- Locks a folding drone arm open, by hand and without tools, and stays on the arm when undone.
- Datum: the plane where the hinge halves butt.
- Inboard: a spigot with an M39 x 1.5 thread for 11 mm, then a 3 mm relief and a flange at 14 mm.
- Outboard: a collar 37 mm across and 11 mm long, then a barrel of 33.5 mm up to 43 mm, then a 30 mm tube.
- It must draw collar and spigot together, and clear the plane when undone.
- An O-ring of 33 x 2 mm is to drag on the barrel against vibration.
- Load: a landing jolt of about 65 N m that bends the arm down.
- Wet, gritty hands and gloves. Used at every flight; 1,600 a year.

This is a union nut. The thread takes the spigot, and an inner shoulder 24.5 mm from the mouth pulls on the collar's back. When it is home, the mouth stops 0.5 mm short of the flange, so all the pull goes into the joint. Nine turns back it off the thread, and a short push takes it 2.5 mm past the butt plane.

I turn it from 7075 and hard anodise it, thread included, because it is worked daily with grit about. The thread ends in a 4 mm relief for the tool. Behind the shoulder the bore is 33.7 mm, a sliding fit on the barrel, with a groove of 36.8 mm that squeezes the 2 mm ring to 1.65.

Outside it is 43 mm across, which leaves 2 mm over the thread. Thirty shallow flutes, 0.45 mm deep, give grip without cutting far into that wall. The tail tapers to 38 mm.

The model, in OpenSCAD:

```openscad
// Lock sleeve. Along z from its mouth, outboard. When locked, the mouth lies 13.5 mm inboard of the butt plane.
//
// COLLAR_END, SLEEVE, SLEEVE_CONE and RING_R count along the arm from the drone's middle; the butt plane is at 219 there.

$fn = 180;

LEAD = 0.5;  // lead-in chamfer
THREAD_D = 39;
COLLAR_END = 230;
KNUCKLE_D = 33.5;
SLEEVE = [205.5, 259];
SLEEVE_D = 43;
SLEEVE_TAIL_D = 38;
SLEEVE_CONE = [237, 253];
SLEEVE_FLUTES = 30;
FLUTE_D = 8;
FLUTE_DEPTH = 0.45;
SLEEVE_PLAY = 0.2;
RING_R = 237;
RING_GROOVE = [36.8, 2.7];
eps = 0.01;

SLEEVE_L = SLEEVE[1] - SLEEVE[0];
SLEEVE_SHOULDER = COLLAR_END - SLEEVE[0];
SLEEVE_THREAD = SLEEVE_SHOULDER - 4;
SLEEVE_BORE = KNUCKLE_D + SLEEVE_PLAY;
SLEEVE_RELIEF_D = THREAD_D + 0.4;
SLEEVE_GROOVE = [for (side = [-1, 1]) RING_R - SLEEVE[0] + side * RING_GROOVE[1] / 2];

start = SLEEVE_CONE[0] - SLEEVE[0];
end = SLEEVE_CONE[1] - SLEEVE[0];

// Revolves a profile of (diameter, z) about Z.
module turned(points) {
    rotate_extrude()
        polygon([for (p = points) [p[0] / 2, p[1]]]);
}

module flutes() {
    translate([0, 0, -eps])
        linear_extrude(end + eps)
            for (i = [0 : SLEEVE_FLUTES - 1])
                rotate(i * 360 / SLEEVE_FLUTES)
                    translate([(SLEEVE_D + FLUTE_D) / 2 - FLUTE_DEPTH, 0])
                        circle(d = FLUTE_D, $fn = 96);
}

module sleeve() {
    difference() {
        turned([
            [THREAD_D + 2 * LEAD, 0],
            [SLEEVE_D, 0],
            [SLEEVE_D, start],
            [SLEEVE_TAIL_D, end],
            [SLEEVE_TAIL_D, SLEEVE_L - LEAD],
            [SLEEVE_TAIL_D - 2 * LEAD, SLEEVE_L],
            [SLEEVE_BORE, SLEEVE_L],
            [SLEEVE_BORE, SLEEVE_GROOVE[1]],
            [RING_GROOVE[0], SLEEVE_GROOVE[1]],
            [RING_GROOVE[0], SLEEVE_GROOVE[0]],
            [SLEEVE_BORE, SLEEVE_GROOVE[0]],
            [SLEEVE_BORE, SLEEVE_SHOULDER],
            [SLEEVE_RELIEF_D, SLEEVE_SHOULDER],
            [SLEEVE_RELIEF_D, SLEEVE_THREAD],
            [THREAD_D, SLEEVE_THREAD],
            [THREAD_D, LEAD]
        ]);
        flutes();
    }
}

sleeve();
```
